- Houses the power connections on top of a servo motor; IP64.
- Datum: a flat pad on the motor, 67 wide, x along the motor toward its rear, from the box's centre. M5 threads at 66 (x) by 56. Phase leads rise at x = 30 through an 11 x 4 grommet.
- Fins stand 6 above the pad from 43 ahead of centre and again from 45 behind it. A connector starts 54 behind it.
- Foam under the box, 2.5 thick, to be held at 1.7.
- Inside: a terminal board 36 x 56, 30 high over its studs, on two M4 screws 20 apart; an M5 earth screw.
- Two M20 x 1.5 cable entries, one to the side and one to the front, for fittings 27 across.
- A lid on four M4 screws, 80 square. Box and lid may rise 78 above the pad.
- Painted black, with earth contact to the motor.
- 3,000 a year.

Bosses, thin walls and a deep room in one piece point to die casting, in A380. Threads and entries are machined afterwards.

The box is 90 square at the rim and 54 high, with 3 mm walls, a 4 mm floor and 1.5° draft. Its body would hit the fins ahead of the pad, so it stands on a smaller foot, 84 x 77 and 5.5 high, that lifts it over them. Half-ring stops, 1.7 high, sit beside the four M5 holes. They set the foam's squeeze and earth the box to the motor, so their faces are masked from the paint and stand on bare metal. The rim's four corners, where the lid bears at its screws, are masked too, to earth the lid.

The board sits on bosses at 13 and its studs end at 43, which leaves 11 mm below the rim. The earth screw has a boss of its own at 14, its top masked from the paint as well. Where the M20 entries go through, the wall is thickened inward to about 5 mm for over three threads, and spot-faced 28 across for the fittings.

CAD program (build123d, mm):

```python
"""Terminal box. X runs toward the motor's rear; Z runs up from the underside of the foot, 1.7 above the pad."""

import functools
import math
from build123d import *

GASKET_GAP = 1.7
BOX_W = 90
BOX_R = 5
BOX_H = 54
BOX_WALL = 3
BOX_FLOOR = 4
DRAFT = 1.5
FOOT_L = 84
FOOT_W = 77
FOOT_H = 5.5
BOX_SCREWS = (66, 56)
LID_PITCH = 80
LID_BOSS = 4.5
ENTRY_D = 20
ENTRY_AT = 36.5
ENTRY_SPOT = 28
ENTRY_FACE = 44
ENTRY_WALL = 5.5
LEAD_AT = 30
GROMMET_HOLE = 11
BOARD_AT = -4
BOARD_SEAT = 13
STUD_PITCH = 20
EARTH_AT, EARTH_SEAT = (21, -25), 14
CLEARANCE = {3: 3.4, 4: 4.5, 5: 5.5, 6: 6.6}
THREAD_PITCH = {3: 0.5, 4: 0.7, 5: 0.8, 6: 1, 8: 1.25, 10: 1.5}
LID_THREAD_L = 8
BOARD_THREAD_L = 8
EARTH_THREAD_L = 8.5
STANDING = (Align.CENTER, Align.CENTER, Align.MIN)


def tan(degrees):
    return math.tan(math.radians(degrees))


def corners(length, width):
    return [(sx * length / 2, sy * width / 2) for sx, sy in ((1, 1), (-1, 1), (-1, -1), (1, -1))]


def mirrored(points):
    """A half outline followed by its mirror image about the second axis."""
    return points + [(-p[0], *p[1:]) for p in reversed(points)]


def outline(points, plane=Plane.XY):
    """A sketch through points (u, v), or (u, v, corner radius)."""
    if sum(a[0] * b[1] - a[1] * b[0] for a, b in zip(points, points[1:] + points[:1])) < 0:
        points = points[::-1]
    with BuildSketch() as sketch:
        Polygon(*[p[:2] for p in points], align=None)
        for radius in sorted({p[2] for p in points if len(p) > 2}):
            spots = [Vector(*p[:2]) for p in points if p[2:] == (radius,)]
            fillet([v for v in sketch.vertices() if any((Vector(v) - s).length < 1e-6 for s in spots)], radius)
    return plane * sketch.sketch


def section(points):
    """A half section (radius, z), to be revolved about Z."""
    return outline(points, Plane.XZ)


def tap_drill(d):
    return {8: 6.8}.get(d, d - THREAD_PITCH[d])


def drill_depth(d, thread_l):
    return thread_l + 1.6 * THREAD_PITCH[d]


def blind_hole(d, depth, core=None, core_depth=None, point=140):
    """A hole that runs down from z = 0: a thread or reamed part, the drilled core and its point."""
    core, core_depth = core or tap_drill(d), core_depth or drill_depth(d, depth)
    with BuildPart(mode=Mode.PRIVATE) as hole:
        revolve(section([(0, 0), (d / 2, 0), (d / 2, -depth), (core / 2, -depth), (core / 2, -core_depth), (0, -core_depth - core / 2 / tan(point / 2))]))
    return hole.part


def stops(places, bore, outside):
    """Half rings beside screws, each on the side that its place's X points to; the screws clamp on them, and the gasket passes on the other side."""
    with BuildSketch() as half:
        Circle(outside / 2)
        Circle(bore / 2, mode=Mode.SUBTRACT)
        with Locations((0.3, 0)):
            Rectangle(outside, outside, align=(Align.MIN, Align.CENTER), mode=Mode.INTERSECT)
    with BuildPart(mode=Mode.PRIVATE) as pads:
        with BuildSketch():
            with Locations(places):
                add(half.sketch)
        extrude(amount=-GASKET_GAP)
    return pads.part


LID_SCREWS = corners(LID_PITCH, LID_PITCH)
BOARD_SCREWS = [(BOARD_AT, STUD_PITCH / 2), (BOARD_AT, -STUD_PITCH / 2)]
ENTRIES = [Location((0, -ENTRY_FACE, ENTRY_AT), (90, 0, 0)), Location((-ENTRY_FACE, 0, ENTRY_AT), (0, -90, 0))]


def notched_square(width, boss, plane=Plane.XY):
    """The room of the box or its lid: a square less four corner bosses."""
    edge, inner = width / 2, LID_PITCH / 2 - boss
    quarter = [(edge, inner, 1.5), (inner, inner, 3.5), (inner, edge, 1.5)]
    return outline(mirrored([(p[0], -p[1], p[2]) for p in reversed(quarter)] + quarter), plane)


@functools.cache
def box_casting():
    """The terminal box as it leaves the die."""
    lean, shelf = tan(DRAFT), FOOT_H + BOX_WALL
    room, narrow = BOX_W - 2 * BOX_WALL, (BOX_H - shelf) * lean
    with BuildPart() as box:
        with BuildSketch(Plane.XY.offset(BOX_H)):
            RectangleRounded(BOX_W, BOX_W, BOX_R)
        extrude(amount=FOOT_H - BOX_H, taper=DRAFT)
        fillet(box.edges().group_by(Axis.Z)[0], 1.5)
        with BuildSketch(Plane.XY.offset(FOOT_H)):
            RectangleRounded(FOOT_L, FOOT_W, 9)
        extrude(amount=-FOOT_H, taper=2)
        add(stops([Location((x, y), -math.copysign(90, y)) for x, y in corners(*BOX_SCREWS)], CLEARANCE[5] + 0.6, 11))
        with BuildPart(mode=Mode.SUBTRACT):  # the room, with bosses for entries, board and earth
            loft([notched_square(room - 2 * narrow, LID_BOSS + narrow, Plane.XY.offset(shelf)), notched_square(room, LID_BOSS, Plane.XY.offset(BOX_H))], ruled=True)
            with BuildSketch(Plane.XY.offset(shelf)):
                RectangleRounded(FOOT_L - 2 * BOX_WALL, FOOT_W - 2 * BOX_WALL, 7)
            extrude(amount=BOX_FLOOR - shelf, taper=4)
            with BuildSketch(Plane.XY.offset(ENTRY_AT + ENTRY_SPOT / 2)):
                with PolarLocations(ENTRY_FACE - ENTRY_WALL + 3, 2, 180, 180):
                    Rectangle(5, ENTRY_SPOT)
            extrude(amount=BOX_FLOOR - ENTRY_AT - ENTRY_SPOT / 2, taper=-DRAFT, mode=Mode.SUBTRACT)
            with Locations([(x, y, BOX_FLOOR) for x, y in BOARD_SCREWS]):
                Cone(4.6, 4, BOARD_SEAT - BOX_FLOOR, align=STANDING, mode=Mode.SUBTRACT)
            with Locations((*EARTH_AT, BOX_FLOOR)):
                Cone(5.2, 4.8, EARTH_SEAT - BOX_FLOOR, align=STANDING, mode=Mode.SUBTRACT)
            with Locations((*EARTH_AT, EARTH_SEAT - EARTH_THREAD_L - 1)):  # a cored lead for its thread
                Cone(1.35, 1.9, EARTH_THREAD_L + 1, align=STANDING)
    return box.part


with BuildPart() as box:
    add(box_casting())
    with Locations(ENTRIES):
        Cylinder(ENTRY_SPOT / 2, 2, align=STANDING, mode=Mode.SUBTRACT)
        Cylinder(ENTRY_D / 2, 2 * (ENTRY_WALL + 1), mode=Mode.SUBTRACT)
    with BuildSketch():
        with Locations(corners(*BOX_SCREWS)):
            Circle(CLEARANCE[5] / 2)
        with Locations((LEAD_AT, 0)):
            Circle(GROMMET_HOLE / 2)
    extrude(amount=BOX_FLOOR, mode=Mode.SUBTRACT)
    with Locations([(x, y, BOX_H) for x, y in LID_SCREWS]):
        add(blind_hole(4, LID_THREAD_L), mode=Mode.SUBTRACT)
    with Locations([(x, y, BOARD_SEAT) for x, y in BOARD_SCREWS]):
        add(blind_hole(4, BOARD_THREAD_L), mode=Mode.SUBTRACT)
    with Locations((*EARTH_AT, EARTH_SEAT)):
        add(blind_hole(5, EARTH_THREAD_L), mode=Mode.SUBTRACT)

result = box.part
```
